Air leaves the dirty-water tank of a floor scrubber through its lid, and must get over the tank's edge and down to a suction hose.

Datum: the lid's top, at the centre of the air port.
- Port: a rubber seal for a 32 mm pipe. Its flange is 40 mm or more across and stands 4 mm above the lid.
- Below the lid, a float shut-off pushes onto the same pipe, with its seat 20 mm down.
- Hose: 32 mm bore, hanging vertically, 247.7 mm away in plan. Its end is 57 mm below the datum, and carries a push-on cuff that reaches up over the duct's end.
- The hood's inside is about 48 mm above the datum at the port, but only about 27 mm at the hose. The tank's top is 17 mm below the datum.
- Suction reaches 11 kPa. The air is wet.
- The duct lifts out with the lid, with the hose pulled off by hand.
- 200 a year.

The duct is one pipe with two tight turns in a low space. Bending a pipe that sharply would flatten it, and a mould would need curved cores, so it is printed in PA12 powder in one piece.

It is 32 mm outside to suit seal, shut-off and hose, with a 2 mm wall. At 11 kPa the wall stress is under 0.1 MPa, so handling sets the thickness.

The pipe starts 20 mm under the lid and turns at 26 mm above it. It then falls 19 mm on its way to the hose, because the hood comes down by about as much. Its highest points stay under 42 mm at the first bend and 25 mm at the second. The bends have an 18 mm radius on the centre line.

The last leg drops to 57 mm below the lid's top and leaves a straight end for the hose. A 40 mm collar, 2 mm thick, rests on the seal and sets the depth.

The part in build123d (millimetres):

```python
"""Air duct."""

from build123d import *

HOSE_D = 32
TANK_X = -13
TANK_Y = 134
NECK_X = 19
LID_PORTS = {"Inlet": (-14, -28), "Air": (14, 28)}
VAC_Y = 114
DUCT_PORT = 40
DUCT_RISE = 26
DUCT_FALL = 19
DUCT_BEND = 18
DUCT_DIP = 20
DUCT_DROP = 57
CUT = Mode.SUBTRACT


def boss(d, z0, z1, at=((0, 0),), on=Plane.XY, mode=Mode.ADD):
    with BuildSketch(on.offset(z0)) as s:
        with Locations(*at):
            Circle(d / 2)
    extrude(s.sketch, z1 - z0, mode=mode)


HOSE_WAY, AIR_WAY = (-223, 54), (-223, VAC_Y)


def pipe(*way):
    """32 outside and 28 inside, from a point on the z axis through the points of way."""
    for d, mode in ((HOSE_D, Mode.ADD), (HOSE_D - 4, CUT)):
        with BuildLine(Plane.XZ) as path:
            FilletPolyline(*way, radius=DUCT_BEND)
        with BuildSketch(Plane.XY.offset(way[0][1])) as s:
            Circle(d / 2)
        sweep(s.sketch, path=path.wire(), mode=mode)


INLET_RUN, AIR_RUN = (Vector(way) - Vector(TANK_X + NECK_X, TANK_Y) - Vector(LID_PORTS[port]) for way, port in ((HOSE_WAY, "Inlet"), (AIR_WAY, "Air")))
reach = AIR_RUN.length

with BuildPart() as p:
    boss(DUCT_PORT, 4, 6)
    pipe((0, -DUCT_DIP), (0, DUCT_RISE), (-reach, DUCT_RISE - DUCT_FALL), (-reach, -DUCT_DROP))

result = p.part
```
